This part carries the motor at the top of a rover's soil-probe slide, 20 a year. Datum: the lead screw's axis, at the motor's mounting face. "Back" means towards the mast.

The motor stands on top, shaft down: 42.3 square, four M3 threads on a 31 square, pilot 22 × 2. It runs at 0.25 A of its 1.2 A. A flat plate stands 21 back, its top level with the datum. It takes M5 screws 41 down, 10 to each side, with a 4 mm pin between them that sticks out 5. Two 8 mm guide rods, 9 forward and 23 to each side, end in your part and set its height.

The carriage must stop against your underside, 17 down. Below that, keep clear of it: it is 66 wide from 24 to 3 forward, and narrows to 28 wide at 38 forward and to 26 wide at 11 back. A microswitch, 18.5 × 6.5 × 5.3 with holes 13 apart, must feel it just before, between 19 and 35 forward.

Screw and motor pull upward with 30 N, 95 N in a stall.

The motor runs at a fifth of its current, so at about 4% of its full heat, and printed PETG can hold it. It is printed on the motor's face, which comes out flat from the bed.

The carriage's stop sets a shelf 17 thick. That leaves 12 mm of depth for the rods' seats and lets the M3 heads sink out of the carriage's way.

A stall pulls with 95 N, 21 from the plate: 2 N·m. A back wall and two 6 mm cheeks reach 48 down, so the M5 screws act 41 below the top edge and share only 95 × 21 / 41 = 49 N of pull. Their clamping also has to hold the 95 N upward.

The pin's hole is a slot, 2 mm longer upward than across. The pin centres the bracket sideways while the rods decide its height; a round hole would fight them.

The microswitch sits in a pocket in the shelf's front, on two small screws.

CAD program (CadQuery, mm):

```python
"""Stepper bracket. The origin lies on the lead screw's axis, 385 below the motor's mounting face; x points back and z up."""

import cadquery as cq

SIDES = (1, -1)  # left, right
CLEAR = {3: 3.4, 4: 4.5, 5: 5.5, 6: 6.2}
TAPPING = {2.2: (4.2, 1.8, 1.7), 2.9: (5.5, 2.4, 2.3)}  # head, height, pilot hole
PUSH_FIT = 0.3  # in a printed hole
PROBE_UP = 46
PROFILE = 20
MAST_X = -198
MAST_REAR = MAST_X - PROFILE / 2
MAST_PIN = (4, 30)
SCREW_X = -234
STEPPER_HOLES = 31
STEPPER_PILOT = 22
STEPPER_Z = 385
PLATE_T = 5
SLIDE_BACK, SLIDE_Y, SLIDE_WALL, CHEEK_Y, CHEEK_X = MAST_REAR - PLATE_T - SCREW_X, 33, 4, 27, 8
TOP_T = 17
TOP_NOSE = -26
TOP_DROP = 48
TOP_GUSSET = 4
SLIDE_SCREW_ZS = (344, 212)
ROD_X, ROD_Y, ROD_D, ROD_SEAT = -9, 23, 8, 12
CARRIAGE_Z = 264
CARRIAGE_H = 58
HOME_PITCH, HOME_W, HOME_T, HOME_FREE = 13, 18.5, 5.3, 7.2
HOME_PRESS = 1.5
CARRIAGE_TOP = CARRIAGE_Z + CARRIAGE_H
HOME_Z = CARRIAGE_TOP + PROBE_UP - HOME_PRESS + HOME_FREE

RODS = [(ROD_X, side * ROD_Y) for side in SIDES]
SLIDE_SCREWS = [(side * PROFILE / 2, SLIDE_SCREW_ZS[0]) for side in SIDES]
HOME_SCREWS = [(side * HOME_PITCH / 2, HOME_Z) for side in SIDES]


def level(z):
    return cq.Workplane("XY", origin=(0, 0, z))


def upright(x):
    """The plane of (y, z) at that x; it looks toward +x."""
    return cq.Workplane("YZ", origin=(x, 0, 0))


under = STEPPER_Z - TOP_T
end = STEPPER_Z - TOP_DROP

# A shelf, with a back wall and two cheeks that run on down
shelf = (
    level(under)
    .polyline([
        (SLIDE_BACK, SLIDE_Y), (-18, SLIDE_Y), (TOP_NOSE, 16),
        (TOP_NOSE, -16), (-18, -SLIDE_Y), (SLIDE_BACK, -SLIDE_Y),
    ])
    .close()
    .extrude(TOP_T)
    .edges("|Z and (not >X)")
    .fillet(3)
)
wall = level(end).box(SLIDE_WALL, 2 * SLIDE_Y, under - end, centered=(False, True, False)).translate((SLIDE_BACK - SLIDE_WALL, 0, 0))
cheek_mid = (SLIDE_Y + CHEEK_Y) / 2
cheek = (
    cq.Workplane("XZ", origin=(0, SLIDE_Y, 0))
    .polyline([
        (SLIDE_BACK, under), (CHEEK_X - TOP_GUSSET, under), (CHEEK_X, under - TOP_GUSSET),
        (CHEEK_X + 3, end), (SLIDE_BACK, end),
    ])
    .close()
    .extrude(SLIDE_Y - CHEEK_Y)
    .edges(cq.selectors.NearestToPointSelector((CHEEK_X, cheek_mid, under - TOP_GUSSET)))
    .fillet(6)
    .edges(cq.selectors.NearestToPointSelector((CHEEK_X + 3, cheek_mid, end)))
    .fillet(5)
)
bracket = shelf.union(wall).union(cheek).union(cheek.mirror("XZ"))

bracket = bracket.cut(level(under).pushPoints(RODS).circle((ROD_D + PUSH_FIT) / 2).extrude(ROD_SEAT))
bracket = bracket.cut(upright(SLIDE_BACK).pushPoints(SLIDE_SCREWS).circle(CLEAR[5] / 2).extrude(-SLIDE_WALL))

# the pin sets it sideways, and the rods set its height
pin_d = MAST_PIN[0] + PUSH_FIT
bracket = bracket.cut(
    upright(SLIDE_BACK).center(0, SLIDE_SCREW_ZS[0]).slot2D(2 + pin_d, pin_d, 90).extrude(-SLIDE_WALL)
)

bracket = bracket.cut(level(STEPPER_Z).circle((STEPPER_PILOT + PUSH_FIT) / 2).extrude(-TOP_T))
bracket = bracket.cut(
    level(STEPPER_Z).rarray(STEPPER_HOLES, STEPPER_HOLES, 2, 2).circle(CLEAR[3] / 2).extrude(-TOP_T)
)
bracket = bracket.cut(
    level(STEPPER_Z - 6).rarray(STEPPER_HOLES, STEPPER_HOLES, 2, 2).circle(6.4 / 2).extrude(-TOP_DROP)
)

# for the home switch
bracket = bracket.cut(
    level(under).box(HOME_T, HOME_W + 1, TOP_T, centered=(False, True, False)).translate((TOP_NOSE, 0, 0))
)
bracket = bracket.cut(
    upright(TOP_NOSE + HOME_T).pushPoints(HOME_SCREWS).circle(TAPPING[2.9][2] / 2).extrude(8.5)
)

result = bracket
```
